The elbow drive of a robot has a belt-driven input shaft that enters a strain-wave reducer through the arm's wall. This cap carries the shaft's main bearing and keeps grease away from the belt.

Distances are from the reducer's mounting face, toward the belt:

- Arm wall: 0 to 8 mm, with a 56 H7 bore. The reducer's own pilot fills the first 3 mm of that bore and is open to 50 mm inside.
- Reducer: eight M5 threads on an 82 mm circle, the first at 22.5°. Its screws pass through the arm's wall.
- Bearing: 12 × 24 × 6 mm, outer end at 13.5 mm; 142 N radial at 3,000 rpm. It must be held both ways.
- Shaft seal: 14 × 24 × 5 mm, on the gear side.
- Circlip: SB 24 without lugs, 1 mm thick.
- The pulley starts at 15.5 mm; its spacer is 15.5 mm across.
- The recess round the cap is 94 mm across.
- 300 a year.

The bearing must run true to the reducer, and both are centred by the arm's 56 mm bore. I turn the cap's pilot, bearing bore and circlip groove in one chucking from 6061, so the bearing inherits that centre.

The pilot is only 4.5 mm long and starts 3.5 mm out, which leaves the reducer's pilot 0.5 mm of air. Ahead of it a 32 mm nose reaches into the reducer's opening and gives the seal its depth.

One 24 mm bore, 13.5 mm deep, takes everything: seal, circlip, then bearing. The bearing rests on a lip with a 20 mm hole, which clears the spacer, and a circlip in a 25.2 mm groove holds it from the other side. The groove lies within the pilot's length, with 15 mm of metal round it.

The 93 mm flange is 3 mm thick and has eight 5.5 mm holes. It is set on the arm's wall with flange sealant, because grease can creep past the pilot as well as along the shaft. The reducer's own screws pass through it, so the cap needs none of its own. It ends at 15 mm, 0.5 short of the pulley.

The part in build123d (millimetres):

```python
"""J3 bearing cap."""

import math
from collections import namedtuple
from build123d import *

REAR = Vector(1, 0, 0)
UP = Vector(0, 0, 1)
Ring = namedtuple("Ring", "count m circle start", defaults=[0])
Turned = namedtuple("Turned", "outer inner edge", defaults=[(), 0.4])  # steps of (diameter, length) from z = 0
Cup = namedtuple("Cup", "flange_d flange body_d length out_d out mesh_d flange_bolts out_bolts pilot_d centre_d bore hub_span o_ring")
Cut = namedtuple("Cut", "kind points way size depth")
LEAD_IN = 0.5
DRILL_POINT = 140
PLAY = 0.03
SLIP = 0.01
TIGHT = 0.008
SNUG = 0.004  # on a shaft in a small bearing: the middle of k5
PITCH = {3: 0.5, 4: 0.7, 5: 0.8, 6: 1, 8: 1.25, 10: 1.5}
CLEAR = {3: 3.4, 4: 4.5, 5: 5.5, 6: 6.6, 8: 9, 10: 11}
J3_GEAR = Cup(93, 10, 72, 38, 52, 12, 50, Ring(8, 5, 82, 22.5), Ring(8, 6, 32), 56, 16, 11, (1, 13.5), 62)
BEARINGS = {"624": (4, 13, 5), "688": (8, 16, 5), "6901": (12, 24, 6), "6807": (35, 47, 7), "6809": (45, 58, 7), "6818": (90, 115, 13)}
PRELOAD_WASHER = (12, 15.8, 0.7)
BEARING_SHIM = (13, 15.8, 0.7)  # a wave generator thrusts both ways, so the J6 input shaft's bearings lie solid between lip and circlip
CIRCLIP_GROOVE, CIRCLIP_WIDTH, CIRCLIP = {16: 16.8, 24: 25.2}, 1.1, 1  # diameters to DIN 472; the width is for rings 1 thick, and too narrow for that standard's 1.2 ring at 24
J3_CAP = Turned(((32, 3.5), (56 - PLAY, 4.5), (93, 3), (32, 4)), ((24, 13.5), (20, 1.5)), 0.3)
J5_CAP = Turned(((36 - PLAY, 8.8), (52, 3), (22, 3)), ((16, 13.3), (13.5, 1.5)), 0.3)
J6_HUB = Turned(((20 - PLAY, 14), (35 + TIGHT, 9.5), (38, 4.5)), ((16, 26.5), (13.5, 1.5)), 0.3)
J6_CROSS_SHAFT = Turned(((6 - SLIP, 10.5), (8 + SNUG, 8.5), (10, 13.5), (8 + SNUG, 5), (8 - SLIP, 10.5)), (), 0.3)
J6_CAP = Turned(((20 - PLAY, 19.5), (37.5, 5)), ((16, 23), (13.5, 1.5)), 0.3)
J6_SHAFT = Turned(((6 - SLIP, 10.5), (8 + SNUG, 8.5), (10, 10), (8 + SNUG, 10), (6 - SLIP, 6.8)), (), 0.3)


def frame(origin, way=UP, across=None):
    """A plane that faces way."""
    return Plane(Vector(origin), x_dir=across or (REAR if abs(way.X) < 1e-6 else UP.cross(way) * math.copysign(1, way.X)), z_dir=way)


def at(origin, way=UP, across=None):
    return frame(origin, way, across).location


def spots(pairs, origin=(0, 0, 0), way=UP, across=None):
    return [frame(origin, way, across).from_local_coords((u, v, 0)) for u, v in pairs]


def polar(radius, degrees):
    return radius * math.cos(math.radians(degrees)), radius * math.sin(math.radians(degrees))


def ring(bolts, origin=(0, 0, 0), way=UP):
    return spots([polar(bolts.circle / 2, bolts.start + 360 * k / bolts.count) for k in range(bolts.count)], origin, way)


def length_of(shape):
    return sum(length for _, length in shape.outer)


def feature(kind, points, way, size, depth):
    return Cut(kind, [Vector(p) for p in (points if isinstance(points, list) else [points])], way, size, depth)


def drilled(points, way, d, depth):
    return feature("drill", points, way, d, depth)


def pilot_hole(cut):
    """Diameter and full depth of the drill for a hole."""
    if cut.kind == "tap":
        return round(cut.size - PITCH[cut.size], 1), cut.depth + 3 * PITCH[cut.size]
    return (cut.size - 0.2, cut.depth + 1) if cut.kind == "ream" else (cut.size, cut.depth)


def drill_tip(d):
    return d / 2 / math.tan(math.radians(DRILL_POINT / 2))


def revolved(points, edge=0):
    """A solid round z from a half section of (radius, z); edge rounds its corners."""
    with BuildPart() as solid:
        with BuildSketch(Plane.XZ) as section:
            with BuildLine():
                Polyline(*dict.fromkeys(points), close=True)
            make_face()
            if edge:
                fillet([corner for corner in section.vertices() if corner.X > edge], edge)
        revolve(axis=Axis.Z)
    return solid.part


def chips(cut):
    """What a feature takes away."""
    plane = frame(cut.points[0], cut.way)
    if cut.kind in ("face", "pocket", "groove"):
        with BuildPart() as waste:
            with BuildSketch(plane):
                if cut.kind == "face":
                    Rectangle(1200, 1200)
                elif cut.kind == "pocket":
                    RectangleRounded(*cut.size)
                else:
                    add(sector(*cut.size))
            extrude(amount=-cut.depth or 30, dir=cut.way)
        return [waste.part]
    if cut.kind == "slot":
        (width, slope), (start, end) = cut.size, (plane.to_local_coords(p) for p in cut.points)
        with BuildPart() as waste:
            with BuildSketch(plane):
                SlotCenterPoint((start + end) / 2, end, width)
            extrude(amount=-cut.depth, taper=slope)
        return [waste.part]
    r = cut.size / 2
    section = [(0, 0), (r, 0), (r, -cut.depth)]
    if cut.kind in ("fit", "ream", "lead"):
        section[1:2] = [(r + LEAD_IN, 0), (r, -LEAD_IN)]
    if cut.kind in ("bore", "fit", "lead"):
        section.append((0, -cut.depth))
    else:
        d, depth = pilot_hole(cut)
        section += [(d / 2, -cut.depth), (d / 2, -depth)] * (cut.kind != "drill") + [(0, -depth - drill_tip(d))]
    hole = revolved(section)
    return [at(p, cut.way) * hole for p in cut.points]


def machine(cuts):
    """Cuts the features from the part that is being built."""
    for cut in cuts:
        add(chips(cut), mode=Mode.SUBTRACT)


def sector(radius, width, start, end, corner, heel=None):
    """A piece of a ring between two angles, with round corners; heel is another radius for the outer two."""
    with BuildSketch() as outline:
        with BuildLine():
            outer = CenterArc((0, 0), radius + width / 2, start, end - start)
            inner = CenterArc((0, 0), radius - width / 2, start, end - start)
            Line(outer @ 1, inner @ 1)
            Line(inner @ 0, outer @ 0)
        make_face()
        if heel:
            fillet(outline.vertices().sort_by_distance((0, 0, 0))[2:], heel)
        fillet(outline.vertices().sort_by_distance((0, 0, 0))[:2] if heel else outline.vertices(), corner)
    return outline.sketch


def rod(origin, way, d, length):
    return Solid.make_cylinder(d / 2, length, frame(origin, way))


def stepped(steps, edge, inside=False):
    """The (radius, z) corners along stepped diameters, with every standing edge chamfered."""
    sign, z, points = -1 if inside else 1, 0, []
    for k, (d, length) in enumerate(steps):
        for other, end, way in ((k - 1, z, 1), (k + 1, z + length, -1)):
            proud = not 0 <= other < len(steps) or sign * (d - steps[other][0]) > 2 * edge
            points += [(d / 2 - sign * edge, end), (d / 2, end + way * edge)][::way] if proud else [(d / 2, end)]
        z += length
    return points


def turned(shape):
    bore = stepped(shape.inner, shape.edge, inside=True) or [(0, 0), (0, length_of(shape))]
    return revolved(stepped(shape.outer, shape.edge) + bore[::-1])


def pair_length(shaft):
    """Over both bearings of a mitre gear's shaft and the collar between them."""
    return 2 * BEARINGS["688"][2] + max(shaft.outer)[1]


def circlip_seat(cap):
    """Where a cap's circlip groove starts: one bearing, or a pair with its washer or shim, lies between it and the lip."""
    stack = {J3_CAP: BEARINGS["6901"][2] + 0.1, J5_CAP: BEARINGS["688"][2] + 0.1,
             J6_HUB: pair_length(J6_CROSS_SHAFT) + PRELOAD_WASHER[2], J6_CAP: pair_length(J6_SHAFT) + BEARING_SHIM[2]}
    return cap.inner[0][1] - stack[cap] - CIRCLIP


CAP_FLANGE = 3
J3_CAP_CUTS = [drilled(ring(J3_GEAR.flange_bolts, (0, 0, length_of(J3_CAP) - J3_CAP.outer[-1][1])), UP, CLEAR[5], CAP_FLANGE + 0.5)]
shape = J3_CAP
cuts = J3_CAP_CUTS

with BuildPart() as cap:
    add(turned(shape))
    add(rod((0, 0, circlip_seat(shape)), UP, CIRCLIP_GROOVE[round(shape.inner[0][0])], CIRCLIP_WIDTH), mode=Mode.SUBTRACT)
    machine(cuts)

result = cap.part
```
